Please design the top cover of a six-rotor toy, 200,000 a year. Datum: hexagon's centre on the floor, nose to -y.

It sits on a circuit board at z = 12.8, ending at y = 20.5. Six motors stand at 35 mm radius, every 60° from -60°, on arms heading -65, 17, 72, 108, 163 and 245°. Their cans, 6 mm across, end at z = 17 and must stay put in a 1.5 m fall. Propeller stems, 2.9 mm across, reach down to z = 17.7; blades sweep 16 mm radius above z = 20.0.

A 1.2 mm self-tapping screw rises 2.5 mm above the board, 9.1 mm inboard of each shaft. Outboard, catch a springy bar: underside z = 13.65, inner face 5.6 mm from the shaft.

The charging socket, 4.25 wide, 3.4 high, ends flush with the tail; its soldered ears measure 7.25 across both and 2.0 high. Moulds have no slides; broad walls need 0.9 mm.

The fall and the snap fit point to ABS, injection moulded with 0.93 mm walls and parted at the rim.

A collar surrounds each can. Its lip lies at z = 17.25, 0.25 mm above the motor, so the can is trapped without being squeezed. The 4.2 mm hole leaves about 0.65 mm round the propeller's stem, and the collar's top at z = 18.2 stays 1.8 mm below the blades.

Outboard, a barb 0.6 mm high reaches 5.85 mm from the shaft. It hooks under the bar by about 0.25 mm, with the same play in height. Inboard, a domed boss has a 0.95 mm pilot hole, 3 mm deep, which gives the screw 0.5 mm to spare.

The canopy stays open at the tail for the charging plug. That opening leans 12°, its upper edge overhanging, so the core can form it. The crown there stands 4.8 mm above the board, enough for a full wall over the socket.

CAD program (FreeCAD, mm):

```python
"""Upper shell."""

import math

import FreeCAD as App
import Part
from FreeCAD import Vector

HEXAGON_R = 35
LEFT_ARMS = [(-60, -65, 25, 3.55), (0, 17, 31, 3.55), (60, 72, 40, 3.75)]
ARMS = LEFT_ARMS + [(180 - place, 180 - heading, length, root) for place, heading, length, root in LEFT_ARMS[::-1]]
BOARD_Z, BOARD_T = 12, 0.8
RIM_Z = BOARD_Z + BOARD_T
TAB_ROOT = 4.6
WALL, DRAFT = 0.93, 1  # a thinner wall of ABS would not fill
SLOPING_WALL = 1.0  # the same wall, measured level across the pods' sides
BOSS_WALL = 0.6  # round the screws
ARM_HALF, ARM_END = 2.9, 7  # half width at the pod; how far short of the shaft the arm ends
HUB_W, HUB_L, HUB_Y = 15, 15, -4.5  # where the six arms meet, inside the canopy
CROTCHES = [(12, -11, 2), (10, -4, 1), (5, -12, 1), (5, 3, 1)]  # x, y and radius of the corners between the arms
BLEND_R = 1.5  # arms into the body
NOTCH_X, NOTCH_Y, NOTCH_W, NOTCH_MOUTH, NOTCH_L, NOTCH_TURN = 7.55, 12.3, 1.6, 3.4, 5, 4  # blunts the corner between tail and rear arm
TAIL_Y = 20.5  # end of the board
BODY = [
    (-19.9, 0.8, 0.3, 0.25, 0.3, 0.05),
    (-19.3, 2.1, 0.7, 0.95, 1.05, 0.15),
    (-18.3, 3.4, 1.2, 1.75, 1.95, 0.25),
    (-16.5, 5.1, 1.9, 2.9, 3.2, 0.35),
    (-14.5, 6.4, 2.4, 4.1, 4.5, 0.4),
    (-12, 7.5, 2.7, 5.3, 5.7, 0.4),
    (-8, 8.5, 2.9, 6.3, 6.65, 0.25),
    (-3, 9.1, 2.9, 6.85, 7.1, 0.1),
    (3, 9.0, 2.9, 6.95, 7.2, 0.1),
    (9, 7.9, 2.9, 6.45, 6.75, 0.15),
    (14, 6.6, 2.9, 5.55, 5.9, 0.3),
    (19, 5.6, 2.9, 4.55, 4.9, 0.4),
    (22, 5.2, 2.9, 4.45, 4.8, 0.35),
]
UPPER_ARMS = (3.3, 330, 27, 2.3)
SCREW_U = -9.1  # along the arm from the shaft
UPPER_POD = [(0, 5.4, 9.2, 3.1), (1.5, 5.2, 8.6, 2.85), (3, 4.75, 8.0, 2.55), (4.5, 4.05, 7.4, 2.2)]
DECK_H, DECK_SLOPE, DECK_EDGE_R = 3.9, 4, 0.5
COLLAR_D, COLLAR_H, COLLAR_EDGE_R, COLLAR_HOLE_D = 8.2, 5.4, 0.8, 4.2
SEAT_D, END_PLAY = 6.2, 0.25  # round the can's top, and between it and the collar's lip
BOSS_D, BOSS_H = 2.8, 3.7
PILOT_D, PILOT_DEPTH = 0.95, 3.0  # for a 1.2 mm self-tapping screw
BARB_R, BARB_W, BARB_H = 5.85, 2.8, 0.6
TAIL_RAKE = 12  # the open tail overhangs the board
DIMPLES = [(3.1, -16.5, 1.85), (11.7, -8.0, 2.8), (11.3, 9.6, 2.6)]  # x, y, height of the floor
DIMPLE_D = 0.8
RELIEF_W, RELIEF_L, RELIEF_Y, RELIEF_H = 18, 7, 5, 1.1  # cores out the joint of canopy and rear arms
MOTOR_Z = 3.0
MOTOR_L = 14
SOCKET_Y = TAIL_Y - 2.05
SOCKET_W = 4.25
SOCKET_L = 4.2
SOCKET_H = 3.4
EARS_W = 7.25
EARS_H = 2.0
PLUG_PLAY = 0.25  # round the socket and its plug, under the canopy
SCREW_D = 1.2
PODS = [
    App.Placement(
        Vector(HEXAGON_R * math.cos(math.radians(place)), HEXAGON_R * math.sin(math.radians(place)), 0),
        App.Rotation(Vector(0, 0, 1), heading),
    )
    for place, heading, _, _ in ARMS
]


def middle(edge):
    return edge.valueAt((edge.FirstParameter + edge.LastParameter) / 2)


def outline(corners, inset, z):
    """The edges at height z round corners given counterclockwise as (point, radius), drawn in by inset."""
    turns = []
    for k, (corner, radius) in enumerate(corners):
        back = (corners[k - 1][0] - corner).normalize()
        ahead = (corners[(k + 1) % len(corners)][0] - corner).normalize()
        sine = ahead.cross(back).z  # negative at a concave corner
        point = corner + (back + ahead) * (inset / sine) + Vector(0, 0, z)
        if radius:
            radius += -inset if sine > 0 else inset
            half = back.getAngle(ahead) / 2
            reach = radius / math.tan(half)
            inward = (back + ahead).normalize()
            turns.append([point + back * reach, point + inward * (radius / math.sin(half) - radius), point + ahead * reach])
        else:
            turns.append([point])
    edges = []
    for before, turn in zip(turns[-1:] + turns[:-1], turns):
        edges.append(Part.LineSegment(before[-1], turn[0]).toShape())
        if len(turn) == 3:
            edges.append(Part.Arc(*turn).toShape())
    return edges


def tapered(corners, height, taper):
    """A prism from z = 0 to height whose sides, planes and cones, lean in by taper."""
    inset = abs(height) * math.tan(math.radians(taper))
    base, top = outline(corners, 0, 0), outline(corners, inset, height)
    faces = [Part.Face(Part.Wire(base)), Part.Face(Part.Wire(top))]
    for low, high in zip(base, top):
        a, b = [vertex.Point for vertex in low.Vertexes]
        d, c = [vertex.Point for vertex in high.Vertexes]
        if isinstance(low.Curve, Part.Circle):
            angle = math.degrees(low.LastParameter - low.FirstParameter)
            faces.append(Part.makeLine(a, d).revolve(low.Curve.Center, low.Curve.Axis, angle))
        else:
            faces.append(Part.Face(Part.makePolygon([a, b, c, d, a])))
    return Part.makeSolid(Part.makeShell(faces))


def rectangle(x, y, width, length):
    """Sharp corners of a rectangle whose low corner is at x, y."""
    return [(Vector(x + u, y + v, 0), 0) for u, v in ((0, 0), (width, 0), (width, length), (0, length))]


def arms_plan(inset, end):
    """The six arms from above."""
    sides = []
    for pod, (_, _, length, root) in zip(PODS, ARMS):
        flare = (root - ARM_HALF) / (length - ARM_END)
        tip = ARM_HALF + flare * (end - ARM_END)
        a, b, c, d = [
            pod.multVec(Vector(x, y, 0))
            for x, y in ((-length, inset - root), (-end, inset - tip), (-end, tip - inset), (-length, root - inset))
        ]
        sides += [(a, b), (b, c), (c, d)]
    front, rear = HUB_Y - HUB_L / 2, HUB_Y + HUB_L / 2
    hub_front = (Vector(-HUB_W / 2, front, 0), Vector(HUB_W / 2, front, 0))
    hub_rear = (Vector(HUB_W / 2, rear, 0), Vector(-HUB_W / 2, rear, 0))
    sides = [hub_front] + sides[:9] + [hub_rear] + sides[9:]

    # each side runs to where it meets the next
    points = []
    for (a, b), (c, d) in zip(sides[-1:] + sides[:-1], sides):
        run, other = b - a, d - c
        points.append(a + run * ((c - a).cross(other).z / run.cross(other).z))
    radii = [0] * len(points)
    for x, y, radius in CROTCHES:
        for side in (1, -1):
            crotch = Vector(side * x, y, 0)
            nearest = min(range(len(points)), key=lambda k: (points[k] - crotch).Length)
            radii[nearest] = radius + inset
    return list(zip(points, radii))


def arms(form, inset=0.0, end=ARM_END):
    """The arms of one shell, standing on z = 0; with an inset, the room inside them."""
    height, camber, slope, shoulder = form
    star = tapered(arms_plan(inset / math.cos(math.radians(slope)), end), height + 0.3 - inset, slope)
    # the cap of a large sphere, just wide enough for the arms
    sphere = Part.Sphere()
    sphere.Radius = camber - inset
    cap = sphere.toShape(math.pi - 0.12, math.pi + 0.12, -0.12, 0.12)
    cap.rotate(Vector(0, 0, 0), Vector(0, 1, 0), 90)
    cap.translate(Vector(0, 0, height - camber))
    star = star.common(cap.extrude(Vector(0, 0, -2 * height)))
    tips = [pod.multVec(Vector(-end, 0, height / 2)) for pod in PODS]
    top = [face for face in star.Faces if isinstance(face.Surface, Part.Sphere)][0]
    return star.makeFillet(
        shoulder - inset,
        [edge for edge in top.Edges if min((middle(edge) - tip).Length for tip in tips) > 1.5],
    )


def body(share, inset=0.0):
    """The canopy, its height scaled by share, standing on z = 0; with an inset, the room inside it."""
    sections = []
    for k, (y, rim, crease, crease_h, crown_h, bulge) in enumerate(BODY):
        before, after = BODY[max(k - 1, 0)], BODY[min(k + 1, len(BODY) - 1)]
        flare, climb = ((after[i] - before[i]) / (after[0] - before[0]) for i in (1, 4))
        drop = inset * math.hypot(1, climb * share)
        flank = math.atan2(rim - crease, crease_h * share)
        rim -= inset * math.hypot(1 / math.cos(flank), flare)
        crease -= inset * math.tan((math.pi / 2 - flank) / 2)
        crease_h, crown_h = crease_h * share - drop, crown_h * share - drop
        if inset and crease_h < 0.2:
            continue  # the tip of the nose is solid
        sagitta = bulge * share * (1 - drop / (crown_h + drop))
        chord = math.hypot(rim - crease, crease_h)
        side_x = (rim + crease) / 2 + sagitta * crease_h / chord
        side_z = crease_h / 2 + sagitta * (rim - crease) / chord
        sections.append(Part.Wire([
            Part.Arc(Vector(rim, y, 0), Vector(side_x, y, side_z), Vector(crease, y, crease_h)).toShape(),
            Part.Arc(Vector(crease, y, crease_h), Vector(0, y, crown_h), Vector(-crease, y, crease_h)).toShape(),
            Part.Arc(Vector(-crease, y, crease_h), Vector(-side_x, y, side_z), Vector(-rim, y, 0)).toShape(),
            Part.LineSegment(Vector(-rim, y, 0), Vector(rim, y, 0)).toShape(),
        ]))
    hull = Part.makeLoft(sections, True, False, False, 8)
    # the loft's underside is a spline surface; a true plane merges with the arms' underside
    floor, *walls = sorted(hull.Faces, key=lambda face: face.CenterOfMass.z)
    edges = [edge.Curve.toShape(edge.FirstParameter, edge.LastParameter) for edge in floor.OuterWire.OrderedEdges]
    return Part.makeSolid(Part.makeShell(walls + [Part.Face(Part.Wire(edges))]))


def fuselage(form, share):
    """Body and arms, blended into one."""
    star, hull = arms(form), body(share)
    whole = star.fuse(hull).removeSplitter()
    old_edges = Part.makeCompound(star.Edges + hull.Edges)
    seams = [
        edge for edge in whole.Edges
        if middle(edge).z > 0.05 and Part.Vertex(middle(edge)).distToShape(old_edges)[0] > 0.001
    ]
    whole = whole.makeFillet(BLEND_R, seams)
    for side in (1, -1):
        place = App.Placement(Vector(side * NOTCH_X, NOTCH_Y, 0), App.Rotation(Vector(0, 0, 1), -side * NOTCH_TURN))
        notch = tapered(
            [
                (Vector(-NOTCH_W / 2, 0, 0), 0.55 * NOTCH_W),
                (Vector(NOTCH_W / 2, 0, 0), 0.55 * NOTCH_W),
                (Vector(NOTCH_MOUTH / 2, NOTCH_L, 0), 0),
                (Vector(-NOTCH_MOUTH / 2, NOTCH_L, 0), 0),
            ],
            form[0],
            -3 * DRAFT,
        )
        whole = whole.cut(notch.transformed(place.toMatrix()))
    return whole


def teardrop(radius, tail, half, z):
    """A pod from above: round the shaft, drawn out toward the arm."""
    turn = math.atan2(half, -tail) - math.acos(radius / math.hypot(tail, half))
    x, y = radius * math.cos(turn), radius * math.sin(turn)
    a, b, c, d = Vector(x, y, z), Vector(-tail, half, z), Vector(-tail, -half, z), Vector(x, -y, z)
    return Part.Wire([
        Part.LineSegment(a, b).toShape(),
        Part.LineSegment(b, c).toShape(),
        Part.LineSegment(c, d).toShape(),
        Part.Arc(d, Vector(radius, 0, z), a).toShape(),
    ])


def pod_loft(rows, inset=0.0, longest=99.0, rake=0.5):
    """A pod's half, standing on z = 0; with an inset, the room inside it, whose end is raked."""
    sections = [
        teardrop(radius - inset, min(tail - inset, longest - rake * height), half - 0.8 * inset, height)
        for height, radius, tail, half in rows
    ]
    return Part.makeLoft(sections, True, False, False, 8)


DECK = App.Placement(Vector(0, 0, DECK_H), App.Rotation(Vector(0, 1, 0), -DECK_SLOPE))
TAIL_CUT = App.Placement(Vector(0, TAIL_Y, 0), App.Rotation(Vector(1, 0, 0), -90 - TAIL_RAKE))
TAIL_BLOCK = (14, 14, 6)  # trims the tail and passes between the rear arms


def below_deck(pod, depth=0.0):
    """What is left of a pod under the deck, or under a plane that much deeper."""
    above = Part.makeBox(40, 40, 10, Vector(-20, -20, -depth))
    return pod.cut(above.transformed(DECK.toMatrix()))


def drafted_cone(radius, top, height, draft):
    """A round prism that ends at z = top with the given radius and widens downward."""
    return Part.makeCone(radius + height * math.tan(math.radians(draft)), radius, height, Vector(0, 0, top - height))


def screw_dome():
    dome = drafted_cone(BOSS_D / 2 - BOSS_H * math.tan(math.radians(DRAFT)), BOSS_H, BOSS_H, DRAFT)
    return dome.makeFillet(0.4 * BOSS_D, [max(dome.Edges, key=lambda edge: edge.CenterOfMass.z)])


def upper_pod():
    """Pod, collar, barb and the dome over the screw."""
    pod = below_deck(pod_loft(UPPER_POD))
    pod = pod.makeFillet(DECK_EDGE_R, max(pod.Faces, key=lambda face: face.CenterOfMass.z).Edges)
    collar = drafted_cone(COLLAR_D / 2 - 0.1, COLLAR_H, COLLAR_H / 2, 2 * DRAFT)
    collar = collar.makeFillet(COLLAR_EDGE_R, [max(collar.Edges, key=lambda edge: edge.CenterOfMass.z)])
    barb = tapered(rectangle(TAB_ROOT, -BARB_W / 2, BARB_R, BARB_W), BARB_H, 2 * DRAFT)
    barb = barb.common(Part.makeCone(BARB_R, BARB_R - BARB_H * math.tan(math.radians(2 * DRAFT)), BARB_H))
    dome = screw_dome().translated(Vector(SCREW_U, 0, 0))
    for piece in (collar, barb, dome):
        pod = pod.fuse(piece).removeSplitter()
    return pod


def upper_pod_room():
    """Round the can, up to the lip that traps the motor, and the screw's pilot hole."""
    room = below_deck(pod_loft(UPPER_POD, SLOPING_WALL, -SCREW_U - SCREW_D / 2 - BOSS_WALL), WALL)
    lip = MOTOR_Z + MOTOR_L + END_PLAY - RIM_Z
    seat = drafted_cone(SEAT_D / 2, lip, lip / 2, DRAFT)
    hole = drafted_cone(COLLAR_HOLE_D / 2, COLLAR_H, COLLAR_H / 2, DRAFT)
    pilot = Part.makeCylinder(PILOT_D / 2, PILOT_DEPTH, Vector(SCREW_U, 0, 0))
    for piece in (seat, hole, pilot):
        room = room.fuse(piece).removeSplitter()
    return room


def upper_skin():
    """The upper shell's outside, as a solid standing on z = 0."""
    skin = fuselage(UPPER_ARMS, 1)
    block = Part.makeBox(*TAIL_BLOCK, Vector(-TAIL_BLOCK[0] / 2, -TAIL_BLOCK[1] / 2, 0))
    skin = skin.cut(block.transformed(TAIL_CUT.toMatrix()))
    upper = upper_pod()
    skin = skin.multiFuse([upper.transformed(pod.toMatrix()) for pod in PODS]).removeSplitter()
    for x, y, floor in DIMPLES:
        for side in (1, -1):
            skin = skin.cut(Part.makeCone(DIMPLE_D / 2.5, DIMPLE_D, 3 * DIMPLE_D, Vector(side * x, y, floor)))
    return skin


def upper_room():
    """All that is hollow under the upper shell, with room for socket and plug; a bulkhead at each arm's end takes the screw."""
    room = arms(UPPER_ARMS, WALL, SCREW_D / 2 + BOSS_WALL - SCREW_U)
    room = room.fuse(body(1, WALL)).removeSplitter()
    relief = tapered(rectangle(-RELIEF_W / 2, RELIEF_Y - RELIEF_L / 2, RELIEF_W, RELIEF_L), RELIEF_H, 20 * DRAFT)
    room = room.fuse(relief).removeSplitter()
    for width, height in ((SOCKET_W, SOCKET_H), (EARS_W, EARS_H)):
        width, height = width + 2 * PLUG_PLAY, height + PLUG_PLAY
        socket = tapered(rectangle(-width / 2, SOCKET_Y - SOCKET_L / 2, width, 2 * SOCKET_L), -height, -2 * DRAFT)
        room = room.fuse(socket.translated(Vector(0, 0, height))).removeSplitter()
    pod_room = upper_pod_room()
    return room.multiFuse([pod_room.transformed(pod.toMatrix()) for pod in PODS]).removeSplitter()


shell = upper_skin().cut(upper_room()).removeSplitter()

result = shell.translated(Vector(0, 0, RIM_Z))
Part.show(result)
```
